A spraying drone of 25 kg lands on two skids, and this part cushions one end of a skid and keeps its hard fittings off the ground. The skid is a 20 mm tube whose plugged end lies 345 mm from its middle; a leg fitting with a radius of 13 mm about the tube's axis ends 86 mm from the middle. The part must go on over the tube's end without tools, stay put, and be cheap to replace when worn by stones; 600 are needed a year.

A soft tube pushed over the skid does the whole job, so I cut it from stock foam tube with a saw. There is no tool to pay for, and a worn one is simply pulled off.

The bore is 19 mm on a 20 mm skid. The stretch grips the tube, so no glue or clip is needed.

The outside is 38 mm. That puts the skid's axis 19 mm above the ground and leaves 6 mm under the leg fitting for the foam to give.

The length is 258 mm, from 1 mm beyond the fitting to the end of the skid. With the weight on four sleeves each carries 61 N. If 10 mm of the width touches the ground, the pressure is about 24 kPa, which suits a soft foam.

The model, in FreeCAD:

```python
"""Skid sleeve: z runs outward along the skid's axis from the sleeve's inner end, 87 mm from the skid's middle."""

import FreeCAD as App
import Part
from FreeCAD import Vector

SKID_HALF = 345
SLEEVE_OD = 38
SLEEVE_BORE = 19
SLEEVE_IN = 87

length = SKID_HALF - SLEEVE_IN

sleeve = Part.makeCylinder(SLEEVE_OD / 2, length)
bore = Part.makeCylinder(SLEEVE_BORE / 2, length)

result = sleeve.cut(bore)
Part.show(result)
```
